- Purpose: close the open back of a hollow cable bracket on a robot's column, over live motor cables; it comes off for service.
- Datum: shoulder axis x = 0, floor z = 0, middle y = 0. The bracket's back runs from (48, 684) down a slope to (188, 558), upright to (188, 323), then inward to (158, 260), as (x, z).
- The bracket is 76 wide down to z = 323 and 100 wide below, with 9 mm side walls. The wide part's hollow is 82 wide and starts at z = 318, under a 5 mm wall.
- M4 threads in those walls: on the slope 14 and 150 from its top, on the upright 40 and 200 from its top, all at y = ±33.5; on the last leg 45 from its top at y = ±45.5.
- A plate on the bracket's top ends at x = 47.5.
- It must be earthed by a wire from inside.
- Load: hands and knocks only. Indoors, in view. 800 a year.

A cover over live cables that has to be earthed is best made of metal, and three flat legs with two bends suit laser-cut sheet. I use 2 mm DC01, which spans the 58 to 82 mm between the side walls without ribs.

The inside bend radius is 2 mm, and the bracket's corners can follow it. The sheet is 76 mm wide over the slope and the upright. It widens to 100 mm only 4 mm past the lower bend, so that the bend runs across a single width. The step can't lie much lower: the 82 mm wide hollow starts 5.5 mm past the bend, so a step at 8 mm would leave a hole of 3 x 2.5 mm open on each side, over the cables. At 4 mm the sheet laps the wall above the hollow by 1.5 mm, and the step still lies clear of the bend.

Ten button-head M4 screws hold it. Bends add up their errors over a length of 490 mm, so the holes are 5.2 mm and give each screw 0.6 mm of play all round.

The earth stud is pressed into the upright leg, 150 mm below its top and 18 mm off the middle, so no screw head for it shows outside.

CAD program (FreeCAD, mm):

```python
"""Bracket cover. Closes the bracket's back over the harness."""

import math
import FreeCAD as App
import Part
from FreeCAD import Vector

PRESS_FIT = 0.02
STUD_HOLE = 4 - PRESS_FIT
BRACKET_BACK = [(-37, 684), (48, 684), (188, 558), (188, 323)]
BRACKET_HALF = 38
BRACKET_SIDE = 9
SHOE_HALF = 50
SHOE_END = (158, 260)
COVER_T, COVER_R, COVER_STEP = 2, 2, 4  # the step lies between the lower bend and the bracket's wide hollow
COVER_EARTH = (150, 18)


def hole(at, d, z0, z1, plane):
    return Part.makeCylinder(d / 2, z1 - z0, Vector(*at, z0)).transformed(plane.toMatrix())


def beside(line, gap):
    """The open line of (x, z) points, shifted to its left by gap."""
    ways = [(Vector(*b) - Vector(*a)).normalize() for a, b in zip(line, line[1:])]
    lefts = [Vector(-w.y, w.x) for w in (ways[0], *ways, ways[-1])]
    shifts = [(a + b) * (gap / (1 + a.dot(b))) for a, b in zip(lefts, lefts[1:])]
    return [(x + s.x, z + s.y) for (x, z), s in zip(line, shifts)]


SHOE_TOP = BRACKET_BACK[-1]
COVER_LINE = [*BRACKET_BACK, SHOE_END]


def cover_plane(leg, along):
    """The plane of one leg of the bracket's back, that far along it, facing out."""
    (x0, z0), (x1, z1) = COVER_LINE[leg:leg + 2]
    way = Vector(x1 - x0, 0, z1 - z0).normalize()
    turn = App.Rotation(way, Vector(0, 1, 0), Vector(-way.z, 0, way.x))
    return App.Placement(Vector(x0, 0, z0) + way * along, turn)


COVER_Y, SHOE_Y = BRACKET_HALF - BRACKET_SIDE / 2, SHOE_HALF - BRACKET_SIDE / 2
COVER_SCREWS = [(leg, along, s * y) for leg, along, y in ((1, 14, COVER_Y), (1, 150, COVER_Y), (2, 40, COVER_Y), (2, 200, COVER_Y), (3, 45, SHOE_Y)) for s in (1, -1)]
COVER_HOLE = 5.2

line = COVER_LINE[1:]
outer = beside(line, COVER_T)
points = [Vector(x, -BRACKET_HALF, z) for x, z in line + outer[::-1]]
part = Part.Face(Part.makePolygon(points + points[:1])).extrude(Vector(0, 2 * BRACKET_HALF, 0))

# the bends, inside and outside
for corners, radius in ((line[1:-1], COVER_R), (outer[1:-1], COVER_R + COVER_T)):
    bends = [e for e in part.Edges
             if any(e.CenterOfMass.distanceToPoint(Vector(x, 0, z)) < 0.01 for x, z in corners)]
    part = part.makeFillet(radius, bends)

wide = math.dist(SHOE_TOP, SHOE_END) - COVER_STEP
shoe = Part.makeBox(wide, 2 * SHOE_HALF, COVER_T, Vector(0, -SHOE_HALF, 0))
part = part.fuse(shoe.transformed(cover_plane(3, COVER_STEP).toMatrix())).removeSplitter()

holes = [hole(COVER_EARTH, STUD_HOLE, -COVER_T, 2 * COVER_T, cover_plane(2, 0))]
for leg, along, y in COVER_SCREWS:
    holes.append(hole((0, y), COVER_HOLE, -COVER_T, 2 * COVER_T, cover_plane(leg, along)))

result = part.cut(holes)
Part.show(result)
```
